The top of a slide-out water tank also hangs the tank in a floor robot and locks it there. 250 g of water and a wiping plate hang from it. One finger must release it. Sizes in mm from the robot's centre on the floor, y rearward.

- The ABS tank's rim is at z 26.8: front y 80, sides x ±125, rear radius 174.5, wall 2, with a notch inside x ±14 behind y 134.
- Rails at x ±125.5 to 128, up to y 101, have their tops at z 26.8. Ribs above, 2 thick, start at z 29: at x ±30 up to y 166, and at x ±112 up to y 124.
- The robot's roof, z 31.5, has a window inside x ±6 from y 151 to 160.2.
- The plate's clips, 8 wide, rise at x ±126.3, y 108 and hook over z 28.8.
- The filler plug has a 1.3 vent, and suits a 14 hole in 2 of wall.
- The outlet valve is in the front wall at x 103, z 15, over a sump with its floor at z 11.2. The tank's own floor is at z 12.

Build rate: 100,000 a year.

I make it a 2 mm ABS plate, like the tank, so the two weld into one closed box. A lip 1.5 mm deep centres it inside the tank's wall. Side flanges out to x ±129 mm slide on the rails, and notches behind them take the plate's clips.

The latch is a tongue cut from the same plate, 20 mm wide and free from y 136 mm. Two square catches stand 1.3 mm into the roof's window. Pressing them clear strains the tongue by 3 × 2 × 1.3/(2 × 24²) = 0.7%, which ABS bears many times. The tongue steps down to a finger pad at z 18 mm, inside the tank's dry notch.

A hood hangs round the valve, with walls of 1.4 mm, and reaches down into the sump, to z 11.7 mm. That is 0.5 mm above the sump's floor and 0.3 mm below the tank's, so on level ground its edge stays under water until the level has sunk below the tank's floor. A hood that ended 1.2 mm above the sump's floor would stand 0.4 mm above the tank's, and the pump would draw air while 0.4 × 17,000 mm² = 7 ml of water lay there. A low rim along the rear closes most of the gap under the roof.

The model, in CadQuery:

```python
"""Tank top. Its tongue has two square catches that stand in the roof's window; a pull draws them further in. A finger presses the pad down with 7 N, and pulls on its rim."""

import math
import cadquery as cq

DRAFT = 0.7
HOOK_W = 8
SKIN_R = 174.5  # the tank's rear radius
BELLY_Z = 9.4
REAR_DECK_Z = 31.5
TANK_X, TANK_Y, TANK_Z, TANK_TOP = 125, 80, 26.8, 28.8
RAIL_END_Y, CLIP_X, CLIP_Y = 101, 126.3, 108
TANK_GRIP = (14, 134)
FILL_HOLE = (70, 128)
LATCH_W, LATCH_Y, LATCH_CATCH, LATCH_PAD_Z = 20, (136, 160), 1.3, 18  # the tank's latch: its root and its catch
COUPLING = (103, 66)
SUMP_Z, PICKUP, PICKUP_T, PICKUP_GAP = BELLY_Z + 1.8, (10.6, 9), 1.4, 0.5  # the pick-up's width and reach, its wall, and its gap over the sump
FAR = 200


def block(x0, x1, y0, y1, z0, z1, r=0, taper=0):
    """A rectangle at z0 with corners of radius r, extruded to z1, and narrowing on the way."""
    sketch = cq.Sketch().rect(x1 - x0, y1 - y0)
    if r:
        sketch = sketch.vertices().fillet(r)
    return cq.Workplane("XY", origin=((x0 + x1) / 2, (y0 + y1) / 2, z0)).placeSketch(sketch).extrude(z1 - z0, taper=taper)


def across(points, x0, x1):
    """A (y, z) outline drawn out along x."""
    return cq.Workplane("YZ", origin=(x0, 0, 0)).polyline(points).close().extrude(x1 - x0)


def tank_plan(z0, z1, inset=0.0):
    r, x, y = SKIN_R - inset, TANK_X - inset, TANK_Y + inset
    side = math.sqrt(r**2 - x**2)
    return (
        cq.Workplane("XY", origin=(0, 0, z0))
        .moveTo(-x, y)
        .lineTo(x, y)
        .lineTo(x, side)
        .threePointArc((0, r), (-x, side))
        .close()
        .extrude(z1 - z0)
        .edges("|Z")
        .fillet(5 - inset)
    )


def water_plan(z0, z1, inset=0.0):
    """The tank's plan less the dry notch that its latch works in."""
    x, y = TANK_GRIP
    return tank_plan(z0, z1, inset).cut(block(-x - inset, x + inset, y - inset, FAR, z0, z1, 5 + inset))


w, (root, catch), z = LATCH_W / 2, LATCH_Y, LATCH_PAD_Z

body = (
    tank_plan(TANK_Z, TANK_TOP)
    .union(block(-TANK_X - 4, TANK_X + 4, TANK_Y + 1, RAIL_END_Y, TANK_Z, TANK_TOP, 2))
    .union(block(-CLIP_X - 2, CLIP_X + 2, RAIL_END_Y - 2, CLIP_Y + 7, TANK_Z, TANK_TOP, 1))
)

# notches for the wiping plate's clips
for x0, x1 in ((CLIP_X, FAR), (-FAR, -CLIP_X)):
    body = body.cut(block(x0, x1, CLIP_Y - HOOK_W / 2 - 0.1, CLIP_Y + HOOK_W / 2 + 0.1, TANK_Z, TANK_TOP))

body = body.union(water_plan(TANK_Z - 1.5, TANK_Z, 2.2).cut(water_plan(TANK_Z - 1.5, TANK_Z, 3.5)))

rear_rim = (
    cq.Workplane("XY", origin=(0, 0, TANK_TOP))
    .circle(SKIN_R)
    .circle(SKIN_R - 2)
    .extrude(REAR_DECK_Z - 0.7 - TANK_TOP)
    .intersect(block(-TANK_X + 6, TANK_X - 6, 0, FAR, TANK_TOP, REAR_DECK_Z))
)
body = body.union(rear_rim)

slit = block(-w - 1.5, w + 1.5, root, FAR, TANK_Z, REAR_DECK_Z).cut(block(-w, w, root - 1, catch + 1, TANK_Z, REAR_DECK_Z))
body = body.cut(slit)

step = across(
    [
        (catch + 1, TANK_TOP),
        (catch + 2.5, TANK_TOP),
        (catch + 5, z),
        (172.3, z),
        (172.6, z + 2.2),
        (174, z + 2.2),
        (174.2, z - 2),
        (catch + 3.4, z - 2),
        (catch + 1, TANK_Z),
    ],
    -w,
    w,
)
body = body.union(step.intersect(block(-w, w, catch - 2, FAR, TANK_TOP, z - 3, taper=DRAFT)))

top = REAR_DECK_Z + LATCH_CATCH
barb = [(catch - 8, TANK_TOP), (catch - 1.5, top), (catch - 0.05, top), (catch, TANK_TOP)]
for x in (-4, 4):
    body = body.union(across(barb, x - 2, x + 2).intersect(block(x - 1, x + 1, root, FAR, TANK_TOP, top, taper=DRAFT)))

body = body.cut(cq.Workplane("XY", origin=(*FILL_HOLE, TANK_Z)).circle(14 / 2).extrude(TANK_TOP - TANK_Z))

# Pick-up: a hood round the valve, whose edges are welded to the tank's front wall, and whose lower edge stands in the sump, so that the pump draws from there
(wide, reach), valve_x = PICKUP, COUPLING[0]
inner_x, inner_y = wide / 2 - PICKUP_T, reach - PICKUP_T
hood_z = SUMP_Z + PICKUP_GAP
hood = (
    block(valve_x - wide / 2, valve_x + wide / 2, TANK_Y - reach, TANK_Y + reach, TANK_Z, hood_z, 2, taper=0.55)
    .cut(block(valve_x - inner_x, valve_x + inner_x, TANK_Y - inner_y, TANK_Y + inner_y, TANK_Z, hood_z, 2 - PICKUP_T, taper=-0.55))
    .intersect(block(valve_x - wide, valve_x + wide, TANK_Y + 2, TANK_Y + 2 * reach, TANK_Z, SUMP_Z, taper=DRAFT))  # trimmed to the tank's inside
)

result = body.union(hood)
```
